- Top of the belly housing of a washing drone: the lance drive hangs from it, and it keeps one circuit board dry in an otherwise wet housing.
- Axes: x = 0 mid-plane, nose toward -y, z up from the ground.
- Two rails above, undersides z 192, inner faces x ±39; M3 screws come inward at y -38 and 61, z 198.5.
- Drive, M3 screws from above: x -27, y -22, 4, 30; x 22, y -42, -26. Its tops lie at z 189.
- Tub below: rim z 180, 138 mm wide, y -64 to 80, with a snout to y -85; 2.9 mm tapping screws at ±55, y -42 and 66. Its rear wall is slotted 21 mm wide, up from a pipe at x 39, z 148.
- Lance slot in the snout: 22 mm wide, up to z 186.
- Board 56 x 32 mm, centre -19, 58.5, top z 178, on 2.2 mm tapping screws at -43, 70.5 and 5, 46.5; its lead enters by an M12 gland.
- Cover below the board, bedded in silicone at z 164.5; 2.2 mm tapping screws from below at -52, 54 and 37, 58. The board's two sealed sockets stand out through it.
- Loads: 100 N down through the tub at y -8, 25 N jet recoil.
- 100 a year.

Rail lugs, tub bosses and a deep well for the board all grow from one roof, with holes in three directions. At 100 a year that is a case for sintered PA12, not for a mould with slides.

The roof is 3 mm thick and the drive screws go straight through it. Four lugs rise between the rails and take M3 inserts from the side, so the housing hangs on screws in shear. The 100 N pull lies nearer the front pair, and puts 100 x 69 / 99 / 2 = 35 N on each of those.

The well's 1.6 mm wall runs unbroken from the roof down to z 164.5. Its mouth is then the only seam to seal, besides the two sockets in the cover and the gland, which comes through the roof inside the well. Board bosses stand in it too.

A 2 mm lip enters the tub. At the back a tongue reaches down and closes the tub's slot above the pipe. The tub's screws bite into 10 mm bosses that reach up to the roof.

The part in FreeCAD (millimetres):

```python
"""Housing lid."""

import FreeCAD as App
import Part
from FreeCAD import Vector

PIVOT_Y, LANCE_Z = -36, 148
BELLY_Z = 252
BELLY_PAD = 5
PAYLOAD_BOARD_AT = (-19, 58.5, 178)
PAYLOAD_HOLES = [(-24, -12), (24, 12)]
MOUNT_X = 42
POST_L = 40
PLATE_T = 2
PLATE_Z = BELLY_Z - BELLY_PAD - PLATE_T
BAR_W = 6
BAR_SCREWS = (-38, 61)
BAR_TOP = PLATE_Z - POST_L
BOX_SEAM = 180
BOX_TOP = 192
BOX_ROOF = 189
BOX_R = 14
BOX_EDGE = 9
TUB_WALL = 1.6
BAR_Z = (BAR_TOP + BOX_TOP) / 2
BOX_PLAN = [(18, -64), (69, -55), (69, 80)]
SNOUT_X, SNOUT_Y, SLOT_W, SLOT_Z = 18, -85, 22, (96.5, 186)
TUB_SCREWS = [(55, -42), (55, 66)]
INLET_SLOT = 21
GLAND_AT = (22, 57)
GLAND_D = 12
WELL_X = (-49.5, 34.5)
WELL_Y = (40, 77.6)
WELL_Z = 164.5
WELL_WALL = 1.6
WELL_SCREWS = [(-52, 54), (37, 58)]
CHEEK_X = (-30, -24)
CHEEK_SCREWS = (14, 40, 66)
FEED_X = (18, 50)
FEED_WEB = 8
FEED_SCREWS = (-6, 10)
WATER_X = 39
UP = Vector(0, 0, 1)
DOWN = Vector(0, 0, -1)
FORE = Vector(0, -1, 0)
AFT = Vector(0, 1, 0)
SIDES = (1, -1)
CLEAR = {2.2: 2.5, 2.9: 3.3, 3: 3.4, 4: 4.5}
PILOT = {2.2: 1.7, 2.9: 2.3}


def both(points):
    """The points and their mirror images across x = 0."""
    return [(s * p[0], *p[1:]) for p in points for s in SIDES]


def block(x, y, z):
    """A box between three pairs of faces."""
    return Part.makeBox(abs(x[1] - x[0]), abs(y[1] - y[0]), abs(z[1] - z[0]),
                        Vector(min(x), min(y), min(z)))


def boss(points, way, d, length):
    """A round boss from each point along way."""
    return [Part.makeCylinder(d / 2, length, Vector(*p), way) for p in points]


def at_z(points, z):
    return [(x, y, z) for x, y in points]


def polygon(points, z, r, inset=0):
    """A face with corners of radius r, drawn counterclockwise, then moved in by inset."""
    points = [Vector(x, y, z) for x, y in points]
    corners = []
    for i, p in enumerate(points):
        before = p - points[i - 1]
        after = points[(i + 1) % len(points)] - p
        n1 = Vector(before.y, -before.x, 0).normalize()
        n2 = Vector(after.y, -after.x, 0).normalize()
        center = p - (n1 + n2) * (r / (1 + n1.dot(n2)))
        middle = (n1 + n2).normalize()
        corners.append([center + n * (r - inset) for n in (n1, middle, n2)])
    edges = []
    for i, (start, middle, end) in enumerate(corners):
        edges.append(Part.Arc(start, middle, end).toShape())
        edges.append(Part.LineSegment(end, corners[(i + 1) % len(corners)][0]).toShape())
    return Part.Face(Part.Wire(edges))


def mirrored(half):
    return half + [(-x, y) for x, y in reversed(half)]


def plan(z, inset=0):
    """The housing's symmetric outline with round corners, at height z."""
    return polygon(mirrored(BOX_PLAN), z, BOX_R, inset)


def rounded(x, y, z, r, inset=0):
    return polygon([(x[0], y[0]), (x[1], y[0]), (x[1], y[1]), (x[0], y[1])], z, r, inset)


def pad(face, way, depth):
    return face.extrude(way * depth)


def round_top(solid, z, r):
    """Fillet all edges that lie at height z."""
    return solid.makeFillet(r, [e for e in solid.Edges if abs(e.CenterOfMass.z - z) < 0.01])


def span(size):
    return -size / 2, size / 2


def snout(z, inset=0):
    return rounded(span(2 * SNOUT_X), (SNOUT_Y, -45), z, 6, inset)


def well(z, inset=0):
    return rounded(WELL_X, WELL_Y, z, 2.5, inset)


def lance_slot():
    face = rounded(span(SLOT_W), SLOT_Z, 0, 5)
    face = face.rotated(Vector(0, 0, 0), Vector(1, 0, 0), 90)
    return pad(face.translated(Vector(0, SNOUT_Y - 1, 0)), AFT, 16)


ROOF_SCREWS = [(sum(CHEEK_X) / 2, PIVOT_Y + y) for y in CHEEK_SCREWS] + [(FEED_X[0] + FEED_WEB / 2, PIVOT_Y + y) for y in FEED_SCREWS]


def make_housing_lid():
    lug, back = MOUNT_X - BAR_W / 2, BOX_PLAN[2][1]
    lid = round_top(pad(plan(BOX_SEAM), UP, BOX_TOP - BOX_SEAM), BOX_TOP, BOX_EDGE)
    nose = round_top(pad(snout(BOX_SEAM), UP, BOX_TOP - BOX_SEAM), BOX_TOP, 3)
    lid = lid.fuse(nose).removeSplitter()
    # lip inside the tub
    lip = [pad(outline(BOX_SEAM, TUB_WALL + 0.25), DOWN, 2) for outline in (plan, snout)]
    lid = lid.fuse(lip).removeSplitter()
    room = pad(plan(BOX_SEAM - 2, 3.2), UP, BOX_ROOF - BOX_SEAM + 2)
    lid = lid.cut(round_top(room, BOX_ROOF, BOX_EDGE - 3))
    lid = lid.cut(pad(snout(BOX_SEAM - 2, 3.2), UP, BOX_ROOF - BOX_SEAM + 2))

    # the dry room of the payload board; the rest of the housing is wet, and drains
    lid = lid.fuse(pad(well(WELL_Z), UP, BOX_ROOF - WELL_Z)).removeSplitter()
    lid = lid.cut(pad(well(WELL_Z, WELL_WALL), UP, BOX_SEAM + 3 - WELL_Z))
    upper = rounded((WELL_X[0] + WELL_WALL, WELL_X[1] - WELL_WALL),
                    (WELL_Y[0] + WELL_WALL, WELL_Y[1] - 3 - WELL_WALL), BOX_SEAM, 0.9)
    lid = lid.cut(pad(upper, UP, BOX_ROOF - BOX_SEAM)).removeSplitter()
    lid = lid.fuse(boss(at_z(WELL_SCREWS, WELL_Z), UP, 6, 9)).removeSplitter()
    lid = lid.cut(boss(at_z(WELL_SCREWS, WELL_Z), UP, PILOT[2.2], 7))
    lid = lid.cut(lance_slot())
    lid = lid.fuse(boss(at_z(both(TUB_SCREWS), BOX_SEAM), UP, 10, BOX_ROOF - BOX_SEAM + 0.5)).removeSplitter()
    lid = lid.cut(boss(at_z(both(TUB_SCREWS), BOX_SEAM), UP, PILOT[2.9], 10))

    # closes the tub's slot over the inlet
    tongue = block([WATER_X + x for x in span(INLET_SLOT - 1)], (back - TUB_WALL, back), (LANCE_Z + 5, BOX_SEAM + 1))
    lid = lid.fuse(tongue).removeSplitter()
    lid = lid.cut(boss([(WATER_X, back, LANCE_Z)], FORE, INLET_SLOT, 3))

    for s in SIDES:
        for y in BAR_SCREWS:
            lid = lid.fuse(block((s * (lug - 8), s * lug), (y - 7, y + 7), (BOX_TOP - 1, BAR_TOP - 1)))
            lid = lid.cut(boss([(s * lug, y, BAR_Z)], Vector(-s, 0, 0), 4, 7))
    lid = lid.cut(boss(at_z(ROOF_SCREWS, BOX_TOP), DOWN, CLEAR[3], 4))
    lid = lid.cut(boss([(*GLAND_AT, BOX_TOP)], DOWN, GLAND_D + 0.4, 4))

    board_x, board_y, board_z = PAYLOAD_BOARD_AT
    payload_screws = [(board_x + x, board_y - y, board_z) for x, y in PAYLOAD_HOLES]
    lid = lid.fuse(boss(payload_screws, UP, 6, BOX_ROOF - board_z + 0.5)).removeSplitter()
    lid = lid.cut(boss(payload_screws, UP, PILOT[2.2], 7))
    return lid.removeSplitter()


result = make_housing_lid()
Part.show(result)
```
